Design the fixed axle for the idler pulley of a fast belt axis. The pulley turns on it at up to 900 rpm.

- Datum: the face of a 20 mm steel plate with an M12 thread, on which the axle stands.
- The belt's middle plane lies 30 mm from the face.
- Two 6204 bearings (bore 20 mm, 14 mm wide) sit side by side, centred on that plane. Their inner rings measure 28.6 mm outside.
- Between plate and bearings the pulley has a 43 mm bore, which turns round the axle.
- Both strands of the belt together pull 4 kN sideways at the middle plane.
- The bearings' inner rings must not creep.

We build 60 a year.

With the belt at 30 mm, the bearings fill the space from 16 to 44 mm. That sets the length at 44 mm. The part is turned from C45 and blackened.

One M12 screw through a 12.5 mm bore clamps washer and axle to the plate, and the washer keeps the inner rings from sliding off. The seat is 20.01 mm in diameter, a light press in the bearings, so the rings cannot creep. A 26 mm shoulder touches the inner ring only, as that ring is 28.6 mm outside.

The foot widens to 36 mm to resist tipping, and still clears the pulley's 43 mm bore by 3.5 mm all round.

The weakest section is the hollow seat at the shoulder, 14 mm from the belt's plane. 4,000 x 14 / 666 mm³ gives 84 MPa. The load stands still on the axle, so C45 carries it easily. The free end tapers to 19 mm to start the bearings.

The model, in build123d:

```python
"""Entry axle."""

from build123d import *

BALL_BEARING = (20, 47, 14)
AXLE_BORE = 12.5
PRESS = 0.02
BEAM = 200
BELT_OFF = 150
IDLER_PLATE = (260, 100, 20)
ENTRY_FOOT = BELT_OFF - BEAM / 2 - IDLER_PLATE[2] - BALL_BEARING[2]
CUT = Mode.SUBTRACT


def disc(d, z0, z1, points=((0, 0),), face=Location(), mode=Mode.ADD):
    with Locations(*[face * Pos(x, y, (z0 + z1) / 2) for x, y in points]):
        Cylinder(d / 2, abs(z1 - z0), mode=mode)


def turned(profile, mode=Mode.ADD):
    """Revolves a run of (diameter, z), closed along the axis."""
    with BuildSketch(Plane.XZ, mode=Mode.PRIVATE) as half:
        Polygon((0, profile[0][1]), *[(d / 2, z) for d, z in profile], (0, profile[-1][1]), align=None)
    revolve(half.sketch, Axis.Z, mode=mode)


def holes(d, points, depth, face=Location()):
    """Holes from a face into the metal; on the default face they rise from a plate's underside."""
    disc(d, 0, depth, points, face, CUT)


def axle_profile(foot):
    bore, _, width = BALL_BEARING
    end = foot + 2 * width
    return [(36, 0), (36, foot - 3), (26, foot - 3), (26, foot), (bore + PRESS / 2, foot), (bore + PRESS / 2, end - 1), (bore - 1, end)]


foot = ENTRY_FOOT

with BuildPart() as axle:
    turned(axle_profile(foot))
    holes(AXLE_BORE, [(0, 0)], foot + 30)

result = axle.part
```
